We need the piston of a double-acting gripper cylinder, 2,000 a year. Positions run forward from the rod's end face, with the piston fully back.
1. Cylinder: 32 mm bore, narrowing to 31.5 mm from 5.1 mm on. The cap lies at -7.5 mm, with a recess 11 mm wide and 1.5 mm deep for the bolt's head, and the front wall at 10.9 mm.
2. A 17 mm boss round the rod ends at 6.5 mm and must stop the piston after 5 mm.
3. Rod: 9.94 mm over its nickel plating, clamped by an M5 bolt 8 mm long under its head. The head is 8.3 mm across and 5 mm high, with a 1.5 mm O-ring that seals in an 8.5 mm bore. Preload is 3.5 kN.
4. It carries a two-lobed seal, 32x24x2.6 mm, and a split rubber magnet, 31x20x4 mm.
5. The seal must stay between -6.5 and 5.1 mm throughout the stroke.
6. It also steadies the rod's rear end in the bore.
7. Air: dry, up to 6 bar on either side.

Everything here is round, so the piston is turned from 6061-T6 in two chuckings and hard anodised. It is 10.7 mm long.

The front has a recess 17.6 mm wide and 3 mm deep. The boss enters it, which shortens the cylinder, and the recess floor is the stop. Below it a 1.5 mm deep pilot centres the rod.

From the rear, an 8.5 mm bore takes the bolt's head and its O-ring. That leaves a 2.4 mm web to clamp. The head bears on about 25 mm², so the preload presses with 3,500 / 25 = 140 MPa.

The seal groove comes first and the magnet groove in front of it. The land between them is 31.88 mm across and guides the piston; the flanges are 31 mm and stay clear of the bore. The seal sits from -4.9 to -1.5 mm, so after 5 mm of stroke it is still on its track.

CAD program (FreeCAD, mm):

```python
"""Piston. z = 0 at the rear face"""

import FreeCAD as App
import Part
from FreeCAD import Vector

EDGE = 0.3  # usual chamfer
BREAK = 0.2  # chamfer on thin lands
LEAD_R, LEAD_Z = 0.3, 0.8  # 20 degree lead-in for the bolt's O-ring
BORE = 32
ROD_BORE = 10  # the rod's pilot, bored to H7; anodising leaves the rod 0.035 of play
PISTON_L, FLANGE_D = 10.7, 31
PISTON_D = BORE - 0.12  # the land is the rod's second bearing, with 0.07 of play after anodising
PAD_D, PAD_H = 20, 0.3
SEAL_ROOT, SEAL_GROOVE_Z, SEAL_GROOVE_W = 24, 1.3, 3.4
MAGNET_GROOVE_Z, MAGNET_GROOVE_W = 5.6, 4.1
RECESS_D, RECESS_DEPTH = 17.6, 3  # clears the boss; its floor is the open stop
SEAT_DEPTH = 1.5  # pilot for the stem
BOLT_BORE, BOLT_BORE_DEPTH, BOLT_HOLE = 8.5, 3.8, 5.5
SEAT_Z = PISTON_L - RECESS_DEPTH - SEAT_DEPTH
MAGNET_BORE = 20


def half_section(*points):
    """A closed outline of (radius, z), to revolve about z."""
    corners = [Vector(r, 0, z) for r, z in points]
    return Part.Face(Part.makePolygon(corners + corners[:1]))


flange, land, root, magnet = FLANGE_D / 2, PISTON_D / 2, SEAL_ROOT / 2, MAGNET_BORE / 2
seal_end, magnet_end, floor = SEAL_GROOVE_Z + SEAL_GROOVE_W, MAGNET_GROOVE_Z + MAGNET_GROOVE_W, PISTON_L - RECESS_DEPTH

# Rear flange, seal groove, guiding land, magnet groove and front flange
body = half_section((0, 0), (PAD_D / 2 - PAD_H, 0), (PAD_D / 2, PAD_H), (flange - BREAK, PAD_H), (flange, PAD_H + BREAK),
                    (flange, SEAL_GROOVE_Z), (root, SEAL_GROOVE_Z), (root, seal_end), (land, seal_end),
                    (land, MAGNET_GROOVE_Z), (magnet, MAGNET_GROOVE_Z), (magnet, magnet_end), (flange, magnet_end),
                    (flange, PISTON_L - BREAK), (flange - BREAK, PISTON_L), (0, PISTON_L))
piston = body.revolve(Vector(0, 0, 0), Vector(0, 0, 1), 360)

# Bore for the bolt head, bolt hole, stem seat and the recess for the boss
bore = half_section((0, 0), (BOLT_BORE / 2 + LEAD_R, 0), (BOLT_BORE / 2, LEAD_Z), (BOLT_BORE / 2, BOLT_BORE_DEPTH),
                    (BOLT_HOLE / 2, BOLT_BORE_DEPTH), (BOLT_HOLE / 2, SEAT_Z), (ROD_BORE / 2, SEAT_Z),
                    (ROD_BORE / 2, floor - EDGE), (ROD_BORE / 2 + EDGE, floor), (RECESS_D / 2, floor),
                    (RECESS_D / 2, PISTON_L - EDGE), (RECESS_D / 2 + EDGE, PISTON_L), (0, PISTON_L))
piston = piston.cut(bore.revolve(Vector(0, 0, 0), Vector(0, 0, 1), 360))

result = piston
Part.show(result)
```
